Behind a drone's carbon plates, which block radio, this part holds a GPS module and a receiver antenna. The origin is on the floor, midway between the two rear standoffs; x points backward and sizes are in mm.

- Standoffs: 5 diameter, 25 tall, at y = ±15.25. The part must go on from above by hand, before the roof is fitted, and grip them.
- Floor: at z = 0, it reaches back to x = 4 where y is 12 to 16 either side, and slopes in to x = 0 at y = ±8.
- Roof: from z = 25 to 27. It ends at x = -4, except for round ears of 3.75 radius over the standoffs.
- GPS module: 22 wide, 20 long, 6 high, level under open sky. It must be removable, yet stay in during a crash.
- T antenna: legs 3 thick, lying across the frame, with about 30 between their supports for the junction.
- Both leads run forward into the body.
- 2,000 a year.

TPU lets radio through, bends in a crash and can grip and snap. At 2,000 a year this hollow shape repays an injection mould. It opens vertically, with one slide from the rear for the GPS slot, so the walls have about 1 degree of draft. The antenna bores are wider than their slits, so the soft tubes must strip off their cores.

Two sleeves narrow from 5.2 mm at the mouth to 4.9 mm at the top. They start easily and grip only the standoffs' upper ends. A bulkhead, 2.5 mm thick at its top and 1.6 mm at its foot, stands on the floor, and the roof's ears lie over the sleeves, so the part is held from above and below.

The module slides in from the rear onto two level shelves. A barb 1.2 mm deep hangs behind it on a tongue freed by two slits; lifting the tongue releases the module.

Each antenna leg snaps up into a 3 mm bore through a 2 mm slit, flared to 2.6 mm at its mouth. A door through the bulkhead, 18 mm wide at the floor and 8 to 9 mm wide higher up, passes both leads.

The model, in build123d:

```python
"""Tail mount. Sleeved over the rear standoffs, it stands on its bulkhead under the top plate. The GPS module slides into the pod like a drawer."""

import math
from build123d import *

TOP_T = 2
STANDOFF_L = 25
LEAD_IN = 0.3
PLAY = 0.3  # between a routed edge and what it fits
REAR_X, REAR_Y = 97, 15.25
EAR_R = 3.75
TOP_END_X = 93
DRAFT, SEAT_DRAFT = 1, 0.6
TAIL_WALL = 2
SLEEVE_BORE = 5.2  # at its mouth; it narrows upward and grips the standoff's upper end, so that it goes on by hand
TONGUE_X, TONGUE_W = TOP_END_X + PLAY - REAR_X, 22
ROOF_Z = STANDOFF_L + TOP_T
HOOD_W, HOOD_Z = 34, 10.5
HOOD_FRONT_X, HOOD_CORNER_X, HOOD_ROOF_X, HOOD_END_X = 1, 8, 11.5, 13.5
HOOD_ROOF_W, HOOD_END_Z, HOOD_BEVEL = 22, 22.5, 1
POD_END_X, POD_W, POD_BEVEL = 24, 27, 1
POD_TOP_W, POD_TOP_Z, POD_EAVE_Z = 14, 22.5, 19.5
POD_HEEL = (12.5, 6)
CLIP_Y, CLIP_SLIT_W, CLIP_SLIT_L = 5.5, 1.5, 5
NOTCH_Z, NOTCH_W = 15.5, 3
TUBE_X, TUBE_Z, TUBE_R, TUBE_SPAN = 7.5, 4.5, 3.5, 54
NECK_W = 8  # hangs each tube on the hood's side
TUBE_BORE, TUBE_SLIT_W, TUBE_MOUTH_W = 3, 2, 2.8  # open below, for the 3 mm legs of a T antenna
GPS_W, GPS_L, GPS_H = 22, 20, 6  # standard BN-220 module, lying level with its patch to the sky
GPS_Z = HOOD_Z + TAIL_WALL
BARB_H = 1.2
ROOM_W, POD_CEILING_Z = 18, 20
CHEEK_X, CHEEK_Y = 4, 10.3
BULKHEAD_W, BULKHEAD_T = 25, 2.5
BULKHEAD_X = POD_END_X - TAIL_WALL - GPS_L - PLAY / 2
DOOR = [(0, 9), (3.5, 8.5), (4.5, 4.5), (17, 4)]  # heights and half widths: passes the antenna's stem and the module's JST SH plug
STANDING = (Align.CENTER, Align.CENTER, Align.MIN)
LEAN = math.tan(math.radians(DRAFT))


def pair(x, y):
    return [(x, y), (x, -y)]


def both_sides(side):
    return side + [(x, -y) for x, y in side[::-1] if y]


def rims(part, z, centres, diameter):
    """The round edges of holes at height z."""
    return [e for e in part.edges().filter_by(GeomType.CIRCLE)
            if abs(e.radius - diameter / 2) < 1e-4 and any((e.arc_center - Vector(x, y, z)).length < 1e-4 for x, y in centres)]


def tapered(x0, x1, width, z0, z1, y=0):
    """A block that narrows by the mould's draft from z0 toward z1."""
    with BuildPart() as block:
        with BuildSketch(Plane.XY.offset(z0)):
            with Locations(((x0 + x1) / 2, y)):
                Rectangle(x1 - x0, width)
        extrude(amount=z1 - z0)
        draft(block.faces() - block.faces().filter_by(Axis.Z), Plane((0, 0, z0), z_dir=(0, 0, z1 - z0)), DRAFT)
    return block.part


def across(points, width):
    """An outline in x and z, drawn across the body."""
    with BuildPart() as prism:
        with BuildSketch(Plane.XZ):
            Polygon(*points, align=None)
        extrude(amount=width / 2, both=True)
    return prism.part


def along(side, x0, x1):
    """An outline of heights and half widths, drawn along the body."""
    with BuildPart() as prism:
        with BuildSketch(Plane.YZ.offset(x0)):
            Polygon(*[(y, z) for z, y in both_sides(side)], align=None)
        extrude(amount=x1 - x0, dir=(1, 0, 0))
    return prism.part


def hood_facet(way):
    """The plane that cuts off one rear corner of the hood."""
    side = Vector(HOOD_CORNER_X, way * HOOD_W / 2, ROOF_Z)
    roof = Vector(HOOD_ROOF_X, way * HOOD_ROOF_W / 2, ROOF_Z)
    end = Vector(HOOD_END_X, way * HOOD_W / 2, HOOD_END_Z)
    return Plane(side, z_dir=(roof - side).cross(end - side) * way)


def hood_hem():
    """The lower edge of the hood's side, from the sleeve round the tube's neck to the pod."""
    return [(TUBE_X - NECK_W / 2, HOOD_Z), (TUBE_X - TUBE_R, TUBE_Z), (TUBE_X + TUBE_R, TUBE_Z), (TUBE_X + NECK_W / 2, HOOD_Z), (HOOD_END_X, GPS_Z)]


def hood_rooms():
    """Core the hood out from below: the gap between the tubes, and a pocket in each cheek."""
    inside = HOOD_W / 2 - TAIL_WALL
    with BuildPart() as rooms:
        for way in (1, -1):
            add(tapered(CHEEK_X, HOOD_ROOF_X, inside - CHEEK_Y, 0, STANDOFF_L, way * (inside + CHEEK_Y) / 2))
            split(bisect_by=hood_facet(way).offset(-TAIL_WALL), keep=Keep.BOTTOM)
        add(tapered(0, HOOD_END_X, 2 * inside, 0, HOOD_Z))
    return rooms.part


def pod_rooms():
    """Core hood and pod out from below, round the two shelves of the GPS slot. Their rear face is the barb's catch."""
    end = POD_END_X - TAIL_WALL + (GPS_Z + GPS_H) * LEAN
    with BuildPart() as rooms:
        add(tapered(0, HOOD_ROOF_X, ROOM_W, 0, STANDOFF_L))
        add(tapered(0, end, ROOM_W, 0, POD_CEILING_Z))
        add(tapered(0, end, POD_W - 2 * TAIL_WALL, 0, HOOD_Z))
    return rooms.part


def tail_hood():
    """The shell behind the top plate, with its rear corners cut to facets and a hexagonal tube under each side."""
    with BuildPart() as hood:
        add(tapered(0, HOOD_END_X, HOOD_W, TUBE_Z, ROOF_Z))
        chamfer(hood.faces().sort_by(Axis.X)[-1].edges().sort_by(Axis.Z)[1:3], HOOD_BEVEL)
        side = [(HOOD_FRONT_X, HOOD_Z), *hood_hem(), (HOOD_END_X, STANDOFF_L), (HOOD_ROOF_X, ROOF_Z), (HOOD_FRONT_X, ROOF_Z)]
        add(across(side, TUBE_SPAN), mode=Mode.INTERSECT)
        for way in (1, -1):
            split(bisect_by=hood_facet(way), keep=Keep.BOTTOM)
        with BuildSketch(Plane.XZ):
            with Locations((TUBE_X, TUBE_Z)):
                RegularPolygon(TUBE_R, 6)
        extrude(amount=TUBE_SPAN / 2, both=True)
        add(hood_rooms(), mode=Mode.SUBTRACT)
    return hood.part


def tail_pod():
    """The GPS module's house: a hipped roof, and skirts that fall toward the rear."""
    half = POD_W / 2
    with BuildPart() as pod:
        add(along([(0, half - GPS_Z * LEAN), (GPS_Z, half), (POD_EAVE_Z, half - (POD_EAVE_Z - GPS_Z) * LEAN), (POD_TOP_Z, POD_TOP_W / 2)], HOOD_ROOF_X, POD_END_X))
        chamfer([e for e in pod.faces().sort_by(Axis.X)[-1].edges() if abs(e.center().Y) > half - POD_BEVEL], POD_BEVEL)
        add(across([(HOOD_ROOF_X, 0), (HOOD_ROOF_X, HOOD_Z), POD_HEEL, (POD_END_X - POD_BEVEL, 0)], POD_W), mode=Mode.SUBTRACT)
    return pod.part


def gps_slot():
    """Opens to the rear with a lead-in, and narrows until it wedges the module's front end."""
    with BuildPart() as room:
        for x, extra in ((POD_END_X, 3 * PLAY), (POD_END_X - LEAD_IN, PLAY), (HOOD_FRONT_X, PLAY - 2 * (POD_END_X - HOOD_FRONT_X) * math.tan(math.radians(SEAT_DRAFT)))):
            with BuildSketch(Plane.YZ.offset(x)):
                with Locations((0, GPS_Z + GPS_H / 2)):
                    Rectangle(GPS_W + extra, GPS_H + extra)
        loft(ruled=True)
    return room.part


def pod_notches():
    """A notch in each side of the slot's mouth, for a fingernail."""
    return across([(POD_END_X, NOTCH_Z - NOTCH_W / 2), (POD_END_X, NOTCH_Z + NOTCH_W / 2), (POD_END_X - TAIL_WALL, NOTCH_Z)], HOOD_W)


def clip_barb():
    """Hangs from the pod's clip behind the GPS module; its ramp faces the slot's mouth."""
    catch, tip = POD_END_X - TAIL_WALL, GPS_Z + GPS_H - BARB_H
    return across([(catch - LEAD_IN, POD_CEILING_Z), (catch - LEAD_IN, tip), (catch + LEAD_IN, tip), (POD_END_X, GPS_Z + GPS_H), (POD_END_X, POD_CEILING_Z)], 2 * CLIP_Y)


def antenna_channel():
    """The tubes' bore, and the flared slit through which the T antenna snaps up into it."""
    with BuildPart() as channel:
        with BuildSketch(Plane.XZ):
            with Locations((TUBE_X, TUBE_Z)):
                Circle(TUBE_BORE / 2)
                Polygon(*[(x, z) for z, x in both_sides([(-TUBE_R, TUBE_MOUTH_W / 2), (-TUBE_BORE / 2, TUBE_SLIT_W / 2), (0, TUBE_SLIT_W / 2)])], align=None)
        extrude(amount=TUBE_SPAN / 2, both=True)
    return channel.part


posts = pair(0, REAR_Y)
sleeve_l = STANDOFF_L - HOOD_Z
taper = sleeve_l * math.tan(math.radians(SEAT_DRAFT))
with BuildPart() as mount:
    add(tail_hood())
    add(tail_pod())
    add(gps_slot(), mode=Mode.SUBTRACT)
    add(clip_barb())
    add(pod_rooms(), mode=Mode.SUBTRACT)
    for x, y in pair(POD_END_X, CLIP_Y):  # the slits that free the pod's clip
        add(tapered(x - CLIP_SLIT_L, x + CLIP_SLIT_L, CLIP_SLIT_W, POD_TOP_Z, NOTCH_Z, y), mode=Mode.SUBTRACT)
    add(pod_notches(), mode=Mode.SUBTRACT)
    add(antenna_channel(), mode=Mode.SUBTRACT)
    add(tapered(BULKHEAD_X - BULKHEAD_T, BULKHEAD_X, BULKHEAD_W, STANDOFF_L, 0))
    add(along(DOOR, TONGUE_X, BULKHEAD_X), mode=Mode.SUBTRACT)
    with BuildSketch(Plane.XY.offset(STANDOFF_L)) as tongue:
        Rectangle(-2 * TONGUE_X, TONGUE_W)
        chamfer(tongue.vertices().group_by(Axis.X)[0], HOOD_BEVEL)
    extrude(amount=TOP_T)
    with BuildSketch(Plane.XY.offset(STANDOFF_L)):  # room for the top plate's ears
        with Locations(*posts):
            Circle(EAR_R + PLAY)
    extrude(amount=TOP_T, mode=Mode.SUBTRACT)
    with Locations(*[(x, y, HOOD_Z) for x, y in posts]):
        Cone(EAR_R - taper, EAR_R, sleeve_l, align=STANDING)
        Cone(SLEEVE_BORE / 2, SLEEVE_BORE / 2 - taper, sleeve_l, align=STANDING, mode=Mode.SUBTRACT)
    chamfer(rims(mount, HOOD_Z, posts, SLEEVE_BORE), LEAD_IN)

result = mount.part
```
